- Mounts an axial fan inside the rear end of a steel cowl and stops air from slipping back round it.
- Datum: the fan's front face, on its axis.
- Fan: 120 square, 38 deep, air bore 115, four holes on a 105 mm square. With its guard it weighs 0.6 kg. It must come out to the rear, with M4 screws driven from there.
- Cowl: eight-sided steel sheet, 145.0 across the inner flats and 88.3 from axis to inner facets. Each flat is straight over 103.
- 18 mm are free ahead of the datum near the cowl's wall; a cable runs beyond that.
- Nobody can reach the front side once the cowl is closed.
- Outside air with dust and splashes; light vibration.
- 2,500 a year.

The fan needs a flat face with threads that stay in place. I cut the plate by laser from 1.52 mm DC01 and fold it on the brake; steel lets it be spot welded into the cowl. Bare DC01 would rust in the splashes, so plate and cowl are painted together after welding, with the nuts' threads plugged.

Its face has a 115 mm bore, the same as the fan's, so no edge stands in the air. Four 5.4 mm holes on the 105 mm square take M4 clinch nuts, pressed in from the front, and the fan then screws on from the rear alone.

Four tabs, 102 mm wide, fit the straight part of the cowl's flats and stay out of its bends. They point forward, leaving the fan's space free, and reach 16 mm, of which about 13 mm is flat for the welds. The corners are cut off to pass the cowl's facets with about 3 mm to spare; that small gap leaks a little air.

The part in OpenSCAD (millimetres):

```openscad
// Fan plate. z points to the rear; the fan's front face, the datum, lies at z = SHEET_T.

$fn = 192;
eps = 0.01;

CLINCH_4 = 5.4;  // hole of the M4 clinch nuts
COWL = 148;
SHEET_T = 1.52;
SHEET_R = 1.5;
FAN_PITCH = 105;
FAN_BORE = 115;
PLATE_TAB_W = 102;
PLATE_TAB_L = 16;

function corners(across, along) =
    [for (p = [[1, 1], [-1, 1], [-1, -1], [1, -1]]) [p[0] * across / 2, p[1] * along / 2]];

function arc(centre, r, from, to, steps = 24) =
    [for (i = [0:steps])
        let (a = from + (to - from) * i / steps)
        centre + r * [cos(a), sin(a)]];

FAN_SCREWS = corners(FAN_PITCH, FAN_PITCH);
PLATE_R = COWL / 2 - SHEET_T;
PLATE_FLAT = PLATE_R - SHEET_T - SHEET_R;

t = SHEET_T;

module face() {
    difference() {
        // square with its corners cut off between the tabs
        hull() {
            square([2 * PLATE_FLAT, PLATE_TAB_W], center = true);
            square([PLATE_TAB_W, 2 * PLATE_FLAT], center = true);
        }
        circle(d = FAN_BORE);
        for (p = FAN_SCREWS)
            translate(p) circle(d = CLINCH_4);
    }
}

// Bent tab on the +x side, rooted in the flat of the plate
module tab() {
    bend = [PLATE_FLAT, -SHEET_R];
    rotate([90, 0, 0])
        linear_extrude(PLATE_TAB_W, center = true)
            polygon(concat(
                [[PLATE_FLAT - eps, 0], [PLATE_FLAT - eps, t]],
                arc(bend, SHEET_R + t, 90, 0),
                [[PLATE_R, t - PLATE_TAB_L], [PLATE_R - t, t - PLATE_TAB_L]],
                arc(bend, SHEET_R, 0, 90)
            ));
}

module plate() {
    union() {
        linear_extrude(t) face();
        for (angle = [0:90:270])
            rotate([0, 0, angle]) tab();
    }
}

plate();
```
